The soft root of a silicone tentacle sits in a split plastic case. It needs a stiff seat that leads two pull cords in and stops the root from turning. Measure from the root's end face, z toward the tip.

- Root: a flange 44 mm across and 6 mm thick, gripped lightly at its rim.
- Cords: 0.5 mm braid, entering at 11.5 mm radius, at 0° and 40°. Each runs through a ceramic eyelet with a 3.5 mm body, 3.5 mm long, and a flange 5.5 mm across on the side away from the tentacle.
- Case: its pocket is 88 mm wide and runs from z = -4.4 to 6.4, closing to about 10.2 mm high at 25 mm radius. The rib at z = -4.4 has a 42 mm round opening, which the eyelets' 1 mm thick flanges reach into; the rib at z = 6.4 has one of 35.2 mm, for the tentacle. Two keys, 1.7 mm wide, reach in to 23.5 mm radius at 3° and 183°, from z = -4 to -0.5.
- Each cord presses the root onto the seat with up to 21 N.
- Service: the tentacle is a wearing part and comes out with its seat.
- 2,000 a year.

The part is a shallow cup, round but for two slots and two holes, so it is turned from acetal bar and finished on a mill. Acetal is stiff enough for two cords at 21 N, and springy enough to hold pressed-in eyelets without cracking.

The cup is 51 mm across. Its 43.5 mm bore squeezes the 44 mm root flange by 0.25 mm all round. This squeeze and the cords' pull keep the root from turning, by friction alone. The wall is as high as the flange, 6 mm, and the floor is 4 mm thick. At 10 mm in all, the collar just fits between the case's ribs.

The eyelet holes are 3.45 mm, slightly under the eyelets, for a light press fit. The 4 mm floor is deeper than their 3.5 mm bodies, so the eyelets do not touch the silicone.

Two slots, 2 mm wide, run in from the edge of the floor and take the case's keys, with 0.15 mm of play on each flank. A 14 mm hole is left in the middle.

The model, in build123d:

```python
"""Root collar."""

import math
from build123d import *

class Sizes:
    def __init__(self, **sizes):
        vars(self).update(sizes)


TENTACLE = Sizes(length=380, root=17.5, tip=3.5, start=155, flange=22, flange_thick=6, azimuth=177)
TENDON = Sizes(root=11.5, angles=(0, 40), end=2.3, guide_at=200, guide=6.5, guide_pin=2)  # radii at root, anchor and guide; the twist tendon winds on to 180 degrees
ANCHOR = Sizes(at=322, r=4, head=7, eye=3, stem=1.25, discs=(11, 16.5), disc_r=3.3, thick=1.5, hole=1)  # 109 mm2 bear on the silicone: 0.1 MPa at 11 N
EYELET = Sizes(bore=1.6, d=3.5, length=3.5, flange=5.5, lip=1, mouth=0.8, seat=3.45)  # seat: its hole in the root collar
ROOT_COLLAR = Sizes(r=25.5, thick=4, bore=7, key=2, key_at=23.5)  # two keys in the case take the twist


def polar(r, angle):
    return r * math.cos(math.radians(angle)), r * math.sin(math.radians(angle))


def eased(points):
    """An outline of (r, z); a third number breaks that corner by so much."""
    out = []
    for before, p, after in zip(points[-1:] + points[:-1], points, points[1:] + points[:1]):
        if len(p) == 2:
            out.append(p)
        else:
            out += [tuple(a + (b - a) * p[2] / math.dist(p[:2], q[:2]) for a, b in zip(p[:2], q)) for q in (before, after)]
    return out


def section(points):
    with BuildSketch(Plane.XZ) as outline:
        Polygon(*eased(points), align=None)
    return outline.sketch


def turned(points):
    with BuildPart() as part:
        revolve(section(points), Axis.Z)
    return part.part


def ring(inner, outer, z0, z1):
    return turned([(inner, z0), (outer, z0), (outer, z1), (inner, z1)])


def bores(places, d, z0, z1):
    return [Pos(x, y) * ring(0, d / 2, z0, z1) for x, y in places]


def drilled(outline, *cuts):
    """A turned piece, less the given sets of holes and pockets."""
    with BuildPart() as piece:
        revolve(section(outline), Axis.Z)
        for cut in filter(None, cuts):
            add(cut, mode=Mode.SUBTRACT)
    return piece.part


def edge_slot(start, width, angle):
    """A slot from that radius outward."""
    with BuildSketch() as slot:
        with Locations(polar(start + 15, angle)):
            SlotCenterToCenter(30, width, rotation=angle)
    return slot.face()


def tendon_at(k, z):
    """Where tendon k runs, so far from the root. Its channel is cast on a taut wire: straight for the curl, and over one cross pin for the twist."""
    s = TENDON
    x, y = polar(s.root, s.angles[k])
    x += ((-1) ** k * s.end - x) * z / ANCHOR.at
    if k:
        y = y + (s.guide - y) * z / s.guide_at if z < s.guide_at else s.guide * (ANCHOR.at - z) / (ANCHOR.at - s.guide_at)
    return Vector(x, y, z)


def root_collar_outline():
    s, t, bore = ROOT_COLLAR, TENTACLE, TENTACLE.flange - 0.25
    return [(s.bore, -s.thick), (s.r, -s.thick, 0.5), (s.r, t.flange_thick, 0.5), (bore, t.flange_thick, 0.5), (bore, 0), (s.bore, 0)]


def tendon_holes():
    return [tuple(tendon_at(k, 0))[:2] for k in (0, 1)]


COLLAR_KEYS = [turn - TENTACLE.azimuth for turn in (0, 180)]

s = ROOT_COLLAR

result = drilled(root_collar_outline(), bores(tendon_holes(), EYELET.seat, -s.thick, 0), [Solid.extrude(edge_slot(s.key_at, s.key, angle), (0, 0, -s.thick)) for angle in COLLAR_KEYS])
```
